- Keeps the water and dirt that a driven wheel throws up away from the 48 V electronics in a robot's base.
- Datum: the top face of the steel floor plate, straight above the axle, at the tyre's inboard side.
- The axle lies 7.5 mm below this face. The tyre is 165 mm in diameter and 40 mm wide.
- The wheel moves: 5.5 mm up with 4 mm back, or 6 mm down with 3.5 mm forward.
- The plate's wheel opening is 180 mm long. It starts 11 mm inboard of the tyre and is open outwards. From 34 mm behind the axle to 67 mm in front of it, the opening runs 62 mm further inboard, for the wheel's arm.
- A hub boss, 44 mm in diameter, comes in from the inboard side and moves with the wheel.
- A deck edge lies 12 mm inboard; the body's outer wall is 30 mm outboard of the tyre.
- 4,000 a year.

Water should run back to the floor, so this is half a drum that stands on the plate round its opening. It is closed inboard, towards the electronics, and open outboard, where only the body's wall is. Its inside radius is 90 mm. With the wheel up and back, about 4 mm is left at the tightest point.

The inboard wall has a half-round cut-out, 58 mm across, for the moving hub boss. Splashes can still pass round the boss; closing that gap would need a rubbing seal. They can also pass under the inboard wall and up through the arm's opening, 101 mm by 62 mm, which this part doesn't cover. Run the robot over a wet floor before the mould is cut: if water reaches the electronics that way, the arm's opening needs a guard of its own.

I mould it in flame-retardant ABS, 2 mm thick, because live circuits are near. It leaves the mould along the axle, so the drum widens outwards by 1 in 50 on the radius. A 14 mm wide ear at each foot takes an M4 screw into the plate. Those two holes lie across the draw and are drilled in a jig, which is cheaper than slides in the mould.

The model, in CadQuery:

```python
"""Wheel arch. Catches what the tyre throws up, and lets it run back to the floor; y is up, z is outboard, and the origin lies 11 mm inboard of the brief's datum"""

import cadquery as cq

WALL = 3
LINER_T = 2
SIDES = (-1, 1)
ARCH_W = 58.5
ARCH_R = 90
ARCH_EAR = (98.5, 51.5)


def rib(a, b, y, height, root, top):
    """A drafted rib that stands on the line from a to b."""
    length, draft = abs(b - a), (root - top) / 2
    return (
        cq.Workplane("XY", origin=((a + b) / 2, y, ARCH_W - height))
        .rect(length - 2 * draft, top)
        .workplane(offset=height)
        .rect(length, root)
        .loft(ruled=True, combine=True)
    )


def arch_body(wall=0, past=0):
    """A drum round the tyre, z outward; with wall, the room inside it."""
    r, length = ARCH_R + LINER_T - wall, ARCH_W - wall + past
    drum = cq.Solid.makeCone(r, r + length / 50, length, cq.Vector(0, 0, wall), cq.Vector(0, 0, 1))
    return cq.Workplane(obj=drum).faces("<Z").edges().fillet(4 - wall)


def arch_room():
    """All that lies over the bottom plate, with draft, and clear of the hub."""
    hub = cq.Solid.makeCone(28, 29, 50 + LINER_T + 1, cq.Vector(0, 0, -50), cq.Vector(0, 0, 1))
    return (
        cq.Workplane(cq.Plane(origin=(0, 0, ARCH_W), xDir=(1, 0, 0), normal=(0, 1, 0.01)))
        .rect(3000, 3000)
        .extrude(3000)
        .cut(cq.Workplane(obj=hub))
    )


x, z = ARCH_EAR
arch = arch_body()
for side in SIDES:
    arch = arch.union(rib(side * (ARCH_R + 1), side * (x + 5), 1.2, 14, 2.8, 2.54))
arch = arch.cut(arch_body(LINER_T, 1)).intersect(arch_room())

holes = (
    cq.Workplane("XZ")
    .pushPoints([(side * x, z) for side in SIDES])
    .circle(4.5 / 2)
    .extrude(-WALL)
)

result = arch.cut(holes)
```
